A pipette's volume can also be set by twisting its push button, and this cap passes the twist from the plunger rod to the hollow volume screw while the rod slides through it by up to 19.4 mm. Measured down from the screw's 7 mm shoulder, the screw ends in an M6 x 0.5 spigot 3.6 mm long, and a foot on the stainless rod, which is a hexagon 3.5 mm across flats, can rise to 7.3 mm; the cap moves in a bore of at least 10.2 mm, and ends the screw's upward travel against the underside of a nut 10 mm across with a 7 mm thread. Setting takes an estimated 25 N mm, 10 µL a turn, the parts are autoclaved at 121 °C, and 10,000 caps are needed a year.

Two jobs set the shape: a hexagon that turns with the rod, and a rim that stops against the nut.

The hexagon is 3.56 mm across flats. The rod slides with 0.06 mm of play and can turn about 1.8° each way, or 0.05 µL. It is only 2 mm long, because the bore above it is drilled out to 5.5 mm and tapped M6 x 0.5, so the broach has little to cut. The tapping goes 4.4 mm deep and the spigot 3.6 mm, so the cap seats on the screw's shoulder before the thread runs out. A key in the hexagon tightens it, with thread-locker that stands 121 °C: each twist toward a smaller volume works to unscrew the cap, and a fifth of a turn would lower it by 0.1 mm, onto the foot at its highest.

The outside is 9 mm: 1 mm wider all round than the nut's thread, so the rim lands on solid metal, and at least 0.6 mm clear of the bore. At 7.2 mm long, the cap stays 0.1 mm from the foot at its highest.

Brass turns and broaches cleanly and slides well on stainless steel. Nickel plating keeps it from tarnishing in steam.

The part in CadQuery (millimetres):

```python
"""Drive cap, drawn upside down: z = 0 is the end that seats on the screw's shoulder, and z runs down the pipette."""

import math
import cadquery as cq

CAP_L = 7.2
CAP_D = 9
CAP_TAPPED = 4.4
CAP_DRILLED = 5.2
SPIGOT_D = 6
SPIGOT_PITCH = 0.5
CAP_AF = 3.56

blank = cq.Workplane("XY").circle(CAP_D / 2).extrude(CAP_L).edges("%CIRCLE").chamfer(0.2)

tapped = cq.Workplane("XY").circle(SPIGOT_D / 2).extrude(CAP_TAPPED)
drilled = cq.Workplane("XY").circle((SPIGOT_D - SPIGOT_PITCH) / 2).extrude(CAP_DRILLED)
hexagon = cq.Workplane("XY").polygon(6, 2 * CAP_AF / math.sqrt(3)).extrude(CAP_L)

cap = blank.cut(tapped).cut(drilled).cut(hexagon)

result = cap
```
